The cutting deck of a slope mower rises and falls 130 mm under its frame. An upright rod on the deck slides in a bronze bush, and this bracket holds the bush out from the frame's front cross member.

1. The bush's axis is vertical, 111.9 mm behind the cross member's flat rear face. The cross member is 63.5 mm high and its corners have a radius of 3 mm, which leaves 57.5 mm of flat. The bracket is welded to this face.
2. The bush has a 25.08 mm press spigot, 6 mm long, pointing down. Above it come a flange 38 mm across and 4 mm thick, then a body 29 mm across. It stands 40 mm above its seat and is pressed in from above.
3. Its seat lies within 5 mm of the level of the cross member's underside.
4. On a 45° bank the deck pulls sideways at the bush with up to 990 N.
5. It works outdoors in wet grass. 300 a year.

Sideways pull on an arm calls for a closed section, and the bush needs a floor to sit on with an opening above. A piece of square tube gives all three, so the bracket is sawn from 50.8 mm S235 tube with a 3 mm wall, 137.9 mm long.

The lower wall is reamed to 25 mm for the spigot. The upper wall is opened to 40 mm so that the 38 mm flange can pass. This opening sets the tube's size: 50.8 mm leaves 5.4 mm on each side of it, where a 40 mm tube would be cut through.

Strength then follows with ease. 990 N × 112 mm is 111 N·m, or 13 MPa in the full section at the weld. The tube runs 26 mm past the bush's axis, so metal surrounds both holes. Its underside lies level with the cross member's, which puts the seat 3 mm above that. The lower wall therefore ends at the cross member's rounded corner, where a gap opens from nothing to 3 mm at the underside; the weld must fill it.

The model, in build123d:

```python
"""Front guide bracket. The origin lies on the bush's axis, at half the tube's height; +Z is up, and the cross member's rear face is at X = -111.9."""

from build123d import *

TUBE_R = 3  # outside corner of square tube
FRAME_X = 398  # outer face of the rails
RAIL_W = 38.1
RAIL_WALL = 3
RAIL_FRONT = -560
GUIDE_X = 445
GUIDE_BOX = 50.8
GUIDE_END = 26
GUIDE_HOLES = (25, 40)
FRONT_GUIDE = (-260, -410)
LOW = (Align.CENTER, Align.CENTER, Align.MIN)


def tube_section(w, h, wall, plane):
    with BuildSketch() as sketch:
        RectangleRounded(w, h, TUBE_R)
        RectangleRounded(w - 2 * wall, h - 2 * wall, TUBE_R - wall, mode=Mode.SUBTRACT) if wall < TUBE_R else Rectangle(w - 2 * wall, h - 2 * wall, mode=Mode.SUBTRACT)
    return plane * sketch.face()


ALONG_X = Plane.YZ
GUIDE_REACH = (GUIDE_X - FRAME_X, FRONT_GUIDE[1] - RAIL_FRONT - RAIL_W)  # the bush's axis from its support: first for a similar bracket on a side rail, then for this one on the cross member
reach = GUIDE_REACH[1]

with BuildPart() as bracket:
    extrude(tube_section(GUIDE_BOX, GUIDE_BOX, RAIL_WALL, ALONG_X.offset(-reach)), reach + GUIDE_END)
    Cylinder(GUIDE_HOLES[0] / 2, GUIDE_BOX, mode=Mode.SUBTRACT)
    Cylinder(GUIDE_HOLES[1] / 2, GUIDE_BOX, align=LOW, mode=Mode.SUBTRACT)

result = bracket.part
```
